- Closes the lower end of a hand pump's cylinder and joins it to the suction tube. Datum: the cap's lower face, on the axis.
- Tube, from below: a 33.25 mm shank up to 12 mm, then a G1 thread up to 33 mm.
- Valve plate: 88.6 mm across, 2 mm thick, underside at 43 mm. It needs open room below its ports, which reach 24 mm from the axis.
- Flat rubber gasket under the plate: 76 / 69 mm, 2 mm thick, to be squeezed 10 to 25%.
- Cylinder: stands on the plate; its end is 89 mm across for 7 mm. An 88 x 2 O-ring seals on it.
- Three M5 tie rods, 57.5 mm from the axis at 120°, come from above and end at 39 mm. Each pulls 2 kN.
- Loads: 68 Nm of bending between tube and cylinder, and 1.65 bar.
- Oil to 60 °C.
- Yearly need: 8,000.

This shape has a boss, a chamber, a recess and three lugs, so at 8,000 a year I die-cast it in A380. The recess and inlet are then turned, the lugs tapped and the cap painted.

The inlet boss is 42 mm across, which leaves about 4 mm around the tube's shank. The 33.35 mm bore takes the bending before the thread does. Above it the chamber opens to 66 mm, well clear of the ports.

The valve plate seats on metal at 43 mm. The gasket lies in a rebate 1.6 mm deep, so it is squeezed 0.4 mm, or 20%, whatever the bolt torque. The O-ring has its own groove, 92.1 mm across, in the recess wall and is squeezed by about a fifth.

The lugs give each M5 rod 7.5 mm of thread. A gusset under each carries its pull into the body. The gussets' toes are expected to yield slightly at the first tightening, so 2 kN a rod is the limit.

The part in FreeCAD (millimetres):

```python
"""Bottom cap."""

import math

import FreeCAD as App
import Part
from FreeCAD import Vector

STOCK = 0.5
STUB_D = 33.25
STUB_L = 33
SHANK_L = 15
SHANK_HOLE = 33.35
RECESS_D = 89.15
END_GROOVE_D = 92.1
END_GROOVE_W = 2.7
END_GROOVE_AT = 1.8
FLANGE_D = 103
TIE_R = 57.5
TIE_D = 5
LUG_TIP = 64
INLET_D, INLET_H, STEP_D, STEP_H, BASE_LUG_H, BASE_H, BASE_FLOOR = 42, 28, 78, 39, 7.5, 51, 43
REBATE_D = 76.6
REBATE_H = 1.6
PLATE_T = 2
TIES = [120 * k for k in range(3)]
Z = Vector(0, 0, 1)


def line(a, b):
    return Part.LineSegment(a, b).toShape()


def arc(a, b, c):
    return Part.Arc(a, b, c).toShape()


def figure(points):
    """A polygon; a third number rounds that corner."""
    places = [Vector(p[0], 0, p[1]) for p in points]
    corners = []
    for i, point in enumerate(points):
        corner = places[i]
        if len(point) < 3:
            corners.append([corner])
            continue
        radius = point[2]
        back = (places[i - 1] - corner).normalize()
        ahead = (places[(i + 1) % len(places)] - corner).normalize()
        half = back.getAngle(ahead) / 2
        trim = radius / math.tan(half)
        middle = (back + ahead).normalize() * (radius / math.sin(half) - radius)
        corners.append([corner + back * trim, corner + middle, corner + ahead * trim])
    edges = []
    for i, corner in enumerate(corners):
        edges.append(line(corners[i - 1][-1], corner[0]))
        if len(corner) == 3:
            edges.append(arc(*corner))
    return Part.Face(Part.Wire(edges))


def spun(points):
    """The solid of a half section (radius, height) about z."""
    return figure(points).revolve(Vector(0, 0, 0), Z, 360)


def bore(d, start, end):
    """A round plug along z, for cutting a hole."""
    return Part.makeCylinder(d / 2, end - start, Vector(0, 0, start))


def flange(inset, z):
    """Outline of the cap's flange, with three tie-rod lugs."""
    # the lug's flank runs from (46, 13) to (LUG_TIP, 5)
    along = Vector(LUG_TIP - 46, 5 - 13, 0).normalize()
    side = Vector(-along.y, along.x, 0)
    flank = side.dot(Vector(LUG_TIP, 5, 0))

    # centres of the 3 mm tip rounds and the 12 mm root fillets
    tip_x = LUG_TIP - 3
    tip = Vector(tip_x, (flank - 3 - side.x * tip_x) / side.y, 0)
    root = side * (flank + 12) + along * math.sqrt((FLANGE_D / 2 + 12) ** 2 - (flank + 12) ** 2)
    out = Vector(root.x, root.y, 0).normalize()
    tip_r, root_r, disc_r = 3 - inset, 12 + inset, FLANGE_D / 2 - inset

    upper = [
        tip + Vector(tip_r, 0, 0),
        tip + (side + Vector(1, 0, 0)).normalize() * tip_r,
        tip + side * tip_r,
        root - side * root_r,
        root - (side + out).normalize() * root_r,
        root - out * root_r,
    ]
    lower = [Vector(p.x, -p.y, 0) for p in reversed(upper)]
    points = lower + upper
    points.append(App.Rotation(Z, 60).multVec(Vector(disc_r, 0, 0)))
    points.append(App.Rotation(Z, 120).multVec(lower[0]))

    edges = []
    for angle in TIES:
        turn = App.Rotation(Z, angle)
        p = [turn.multVec(q) + Vector(0, 0, z) for q in points]
        edges += [
            arc(p[0], p[1], p[2]),
            line(p[2], p[3]),
            arc(p[3], p[4], p[5]),
            line(p[5], p[6]),
            arc(p[6], p[7], p[8]),
            line(p[8], p[9]),
            arc(p[9], p[10], p[11]),
            arc(p[11], p[12], p[13]),
        ]
    return Part.Wire(edges)


def rectangle(x, z, length, width):
    """A level rectangle centred on (x, 0, z)."""
    a, b = length / 2, width / 2
    return Part.makePolygon([
        Vector(x - a, -b, z), Vector(x + a, -b, z), Vector(x + a, b, z), Vector(x - a, b, z), Vector(x - a, -b, z),
    ])


lug_top, rim = STEP_H + BASE_LUG_H, FLANGE_D / 2 - 0.2

# the flange narrows downwards by 1 degree
draft = BASE_LUG_H * math.tan(math.radians(1))
cap = Part.makeLoft([flange(draft, STEP_H), flange(0, lug_top)], True, True)
cap = cap.fuse(
    spun([(0, 0), (INLET_D / 2, 0, 1.5), (INLET_D / 2 + 0.5, INLET_H, 3), (STEP_D / 2 - 0.4, INLET_H, 2), (STEP_D / 2, STEP_H, 1.5),
          (rim - 1, STEP_H), (rim - 1, lug_top), (rim, lug_top), (rim - 0.1, BASE_H, 0.8), (0, BASE_H)])
).removeSplitter()

# gussets
gusset = Part.makeLoft([
    rectangle(TIE_R - 19, INLET_H + 2, 2, 3),
    rectangle(TIE_R - 19 + 5, STEP_H, 12, 4),
], True, False)
for angle in TIES:
    cap = cap.fuse(gusset.rotated(Vector(0, 0, 0), Z, angle))
cap = cap.removeSplitter()

room_top = BASE_FLOOR - REBATE_H + STOCK
groove = BASE_FLOOR + PLATE_T + END_GROOVE_AT
tie_hole = Part.makeCylinder(TIE_D / 2, BASE_H, Vector(TIE_R, 0, 0))

cuts = [
    spun([(0, STUB_L), (33, STUB_L, 2), (33.5, room_top), (0, room_top)]),
    bore(RECESS_D, BASE_FLOOR, BASE_H),
    bore(END_GROOVE_D, groove, groove + END_GROOVE_W),
    bore(REBATE_D, BASE_FLOOR - REBATE_H, BASE_H),
    bore(STUB_D, 0, BASE_FLOOR),
    bore(SHANK_HOLE, 0, SHANK_L),
]
cuts += [tie_hole.rotated(Vector(0, 0, 0), Z, angle) for angle in TIES]

result = cap
for tool in cuts:
    result = result.cut(tool)
result = result.removeSplitter()
Part.show(result)
```
